Behind each sprung valve in a robot tool changer's wrist-side oil lines, something must guide the valve's rod, support its spring and let the oil through. Taking the step in the valve body as zero, the seat behind it is 21 mm in diameter and 3 mm deep, with a 19.6 mm chamber in front and an 18 mm passage behind; the 3.9 mm rod ends 4.5 mm in front of the step when shut and moves back 6.8 mm, which brings the valve's flange to 11.7 mm in front. The spring is 10.5 mm outside and 8.5 mm inside diameter and pushes back with up to 28 N, the narrowest oil passage elsewhere is 26 mm², and 1,200 guides are needed a year for 300,000 strokes.

A disc with a long hub does all three jobs in one turned piece. Stainless 303 machines freely and won't rust in the line.

The hub is 7.5 mm in diameter and stands 9.5 mm forward. That puts 5 mm of the rod in its 4 mm hole when the valve is shut, and 11.8 mm when it is open. The valve's flange then stops 2.2 mm short of the hub. The hub also centres the spring, with 0.5 mm of room all round.

Oil passes through six 3.2 mm holes on a 14 mm circle. Together they give 48 mm², so the guide isn't the narrowest place. They lie between 10.8 and 17.2 mm diameter, just outside the spring and within the 18 mm passage behind.

The disc is 3 mm thick and 0.05 mm larger than its seat. Pressed in against the step, it holds the spring's 28 N. A short cone at the front starts it straight.

CAD program (CadQuery, mm):

```python
"""Poppet guide."""

import cadquery as cq

TIGHT = 0.05
SPIDER_D = 21
SPIDER_DEPTH = 3
SPIDER_HOLE = 3.2
STEM_D = 4
HUB_D = 7.5
HUB_H = 9.5
GUIDE_HOLES_D = 14

# (diameter, z) corners from top to bottom, closed along the axis
GUIDE_OUTLINE = [
    (0, HUB_H),
    (HUB_D, HUB_H),
    (HUB_D, 0),
    (SPIDER_D - 0.3, 0),
    (SPIDER_D + TIGHT, -0.4),
    (SPIDER_D + TIGHT, -SPIDER_DEPTH),
    (0, -SPIDER_DEPTH),
]

result = (
    cq.Workplane("XZ")
    .polyline([(d / 2, z) for d, z in GUIDE_OUTLINE])
    .close()
    .revolve(360, (0, 0, 0), (0, 1, 0))
    .copyWorkplane(cq.Workplane("XY", origin=(0, 0, HUB_H)))
    .hole(STEM_D)
    .polarArray(GUIDE_HOLES_D / 2, 30, 360, 6)
    .hole(SPIDER_HOLE)
)
```
